A servo motor drives a pump shaft through a coupling. This part carries the motor and encloses the coupling.
- Pump side (datum face): 40 mm pilot bore, 2 mm deep; M5 threads on a 70 mm circle at 45 degrees to the vertical.
- Motor side, 46 mm from the datum: 60 mm square flange, 50 mm pilot 3 mm long, holes on the same circle. Long M5 screws run from motor to pump side.
- The coupling is 28 mm across. Two set screws, on top and on one side, must be tightened at 26 mm from the datum after the motor is on.
- Peak torque 3.8 N m. The motor weighs 1.3 kg and overhangs.
- If the pump's shaft seal weeps, oil must run out before it stands at the 14 mm motor shaft, with the unit level. Dust and spray stay out.
- Stay within the motor's outline. 300 a year.

The motor is square and its screws sit in the corners, so 60 mm square aluminium bar is already the right shape, but for its corners. With a 1.5 mm radius they stand 0.6 mm outside the motor's, which have 3 mm, so they are milled to 3 mm as well. The bar is milled: motor side first, then the pump-side pilot, then the ports.

A 32 mm bore runs through and leaves 2 mm round the coupling. The motor's pilot sits in a 50 mm recess, 3.5 mm deep, and the front spigot is 1.7 mm long. Both are a little short of bottoming, so the flat faces carry the load. The corner holes are plain 5.5 mm, and the long screws clamp the block between motor and pump.

Two G1/4 ports at 26 mm, on top and on one side, give a key straight access to the set screws. Each has a 21 mm sunk face for a sealing plug. An M5 port for a breather enters 7 mm below the axis. With the breather in, oil leaves through its 2.5 mm bore. The lower edge of that is 8.25 mm down, below the 7 mm radius of the shaft, so seepage leaves first.

CAD program (OpenSCAD, mm):

```openscad
// Bell housing.

$fn = 96;
eps = 0.01;

m5_d = 5;
m5_core = 4.2;
g14_d = 13.16;

slip = 0.05;
lead_in = 0.4;

frame = 60;
bell_len = 46;
motor_circle = 70;
motor_pilot = 50;
motor_screw = motor_circle / 2 * cos(45);
bell_pilot_d = 40;
bell_pilot = 2;
bell_spigot = bell_pilot - 0.3;
bell_corner = 3;  // the corners match those of the motor's flange
bell_bore = 32;
bell_recess = 3.5;
access_z = 26;
access_sink = 2;

// A hole from its mouth down -Z.
module hole(d, depth) {
    translate([0, 0, -depth])
        cylinder(d = d, h = depth + eps);
}

module block() {
    linear_extrude(bell_len)
        offset(r = bell_corner)
            square(frame - 2 * bell_corner, center = true);
}

module spigot() {
    r = (bell_pilot_d - slip) / 2;
    rotate_extrude()
        polygon([
            [0, -bell_spigot],
            [r - lead_in, -bell_spigot],
            [r, -bell_spigot + lead_in],
            [r, eps],
            [0, eps]
        ]);
}

// Coupling access G1/4
module access_port() {
    hole(21, access_sink);
    hole(g14_d, 18);
}

module weep_port() {
    hole(m5_core, 20);
    hole(m5_d, 7);
}

difference() {
    union() {
        block();
        spigot();
    }

    translate([0, frame / 2, access_z])
        rotate([-90, 0, 0])
            access_port();
    translate([-frame / 2, 0, access_z])
        rotate([0, -90, 0])
            access_port();

    // Weep vent
    translate([-frame / 2, -7, 13])
        rotate([0, -90, 0])
            weep_port();

    // Motor pilot and coupling room
    translate([0, 0, bell_len]) {
        hole(motor_pilot, bell_recess);
        hole(bell_bore, bell_len + bell_pilot + 1);
    }

    // Motor screws
    for (x = [-1, 1], y = [-1, 1])
        translate([x * motor_screw, y * motor_screw, bell_len])
            hole(5.5, bell_len + 1);
}
```
